This post joins a robot vacuum's shelf to the plate above that carries its head and lifting grips, and may have to pass on the whole 320 N when someone lifts by one grip; 4,000 are needed a year. With x rearward from the drive axle, y right from the centre and z up from the shelf, M4 screws enter the shelf at x -18 and 20, y 141, and come down through the head plate (underside z 223) at x -65 and 15, y 115; the hood's inner face, which leans back 20 degrees, is held by M4 screws at y 111, at x -159, z 106 and x -148, z 136, with an M6 door switch midway at y 113. A 0.65 kg computer sits against the plane y 129 on M4 screws at x -65 and 15, z 22 and 124, and a cable bundle needs a 22 mm passage at x -25, z 186.

The neighbours fasten on four planes, so one sheet with three flanges does the job: a flat web for the computer, a foot bent outward to the shelf screws, a top bent inward under the head plate, and a front ear bent to the hood's 20 degrees. It is laser cut and bent from 2 mm DC01, which needs no tool of its own at 4,000 a year, then zinc plated.

The screws stand 13 mm from the web's middle, so a lift bends each flange with 320 × 13 = 4,160 N mm. If 35 mm of the bend works at each of two screws, 70 × 2²/6 = 47 mm³ gives 89 MPa, which soft sheet bears.

Holes of 5.4 mm take clinch nuts for head plate, hood and computer, because nobody can hold a loose nut behind them once the covers are on. The foot has plain 5 mm holes. The web runs forward to the ear in one piece, so the hood needs no bracket of its own.

The model, in OpenSCAD:

```openscad
// Right upper upright. Here z counts from the floor; the shelf's top, the brief's z 0, lies at z 284.

$fn = 96;
eps = 0.01;

WALL = 3;
DOOR_AT = [-173.5, 0, 412];
DOOR_TILT = 20;
DOOR_SEAT = 18;
T2 = 2;
NUT4 = 5.4;
CLEAR4 = 5;

SHELF_Z = 282;
HEAD_PLATE_Z = 507;
UPPER_Z = SHELF_Z + T2;
UPRIGHT_Y = 127;
SHELF_SCREWS = [[-18, 141], [20, 141]];
PLATE_SCREWS = [[-65, 115], [15, 115]];
HOOD_SCREWS = [for (v = [-16, 16]) [-111, v]];
LARGE_WAY = 22;
UPRIGHT_WAY = [-25, 470];
DOOR_SENSOR = [-113, 0];
SENSOR_SEAT = [8.7, 11, 4];
COMPUTER_Z = [312, 402];
COMPUTER_SCREWS = [for (x = [-65, 15], z = [COMPUTER_Z[0] - 6, COMPUTER_Z[1] + 6]) [x, z]];

out = UPRIGHT_Y + T2;
back = -DOOR_SEAT - WALL;

// The door's frame: x to the right, y up along the door, z out of it.
module door() {
    translate(DOOR_AT) rotate([0, DOOR_TILT, 0]) rotate([90, 0, -90]) children();
}

module level(z) {
    translate([0, 0, z]) children();
}

// Sketches in (x, z); the normal points to the left.
module side(y) {
    translate([0, y, 0]) rotate([90, 0, 0]) children();
}

// Cutters through a sheet that lies on z 0.
module holes(spots, d) {
    for (spot = spots)
        translate([spot[0], spot[1], -eps]) cylinder(d = d, h = T2 + 2 * eps);
}

// A bend of inner radius t and its leg. The outer corner lies along x, the leg points to y; the sheet comes from z.
module flange(length, height, t, radius = 3) {
    intersection() {
        translate([-eps, 0, 0]) rotate([90, 0, 90]) linear_extrude(length + 2 * eps) {
            intersection() {
                translate([2 * t, 2 * t]) difference() {
                    circle(2 * t);
                    circle(t);
                }
                square(2 * t);
            }
            translate([2 * t, 0]) square([height - 2 * t, t]);
            translate([0, 2 * t]) square([t, eps]);
        }
        translate([0, 0, -eps]) linear_extrude(3 * t) hull() {
            translate([0, -eps]) square([length, eps]);
            for (x = [radius, length - radius])
                translate([x, height - radius]) circle(radius);
        }
    }
}

// A point of the door's ear in (x, z), depth behind its face.
function ear(v, depth) = [
    DOOR_AT[0] + v * sin(DOOR_TILT) - (back - depth) * cos(DOOR_TILT),
    DOOR_AT[2] + v * cos(DOOR_TILT) + (back - depth) * sin(DOOR_TILT)
];

module upper_upright() {
    difference() {
        union() {
            side(out) linear_extrude(T2) polygon([
                [-78, UPPER_Z + 4], [32, UPPER_Z + 4],
                [32, HEAD_PLATE_Z - 4], [-78, HEAD_PLATE_Z - 4], [-78, HEAD_PLATE_Z - 12],
                ear(26, 12), ear(26, 4), ear(-26, 4), ear(-26, 12),
                [-78, UPPER_Z + 12]
            ]);
            translate([-78, UPRIGHT_Y, UPPER_Z]) flange(110, 21, T2);
            translate([-78, out, HEAD_PLATE_Z]) rotate([180, 0, 0]) flange(110, 21, T2);
            door() translate([-out, -26, back]) rotate([180, 0, 90]) flange(52, 25, T2);
        }
        level(UPPER_Z) holes(SHELF_SCREWS, CLEAR4);
        level(HEAD_PLATE_Z - T2) holes(PLATE_SCREWS, NUT4);
        door() level(back - T2) holes(HOOD_SCREWS, NUT4);
    }
}

difference() {
    upper_upright();
    side(out) holes(COMPUTER_SCREWS, NUT4);
    side(out) holes([UPRIGHT_WAY], LARGE_WAY);
    door() level(back - T2) holes([DOOR_SENSOR], SENSOR_SEAT[0]);
}
```
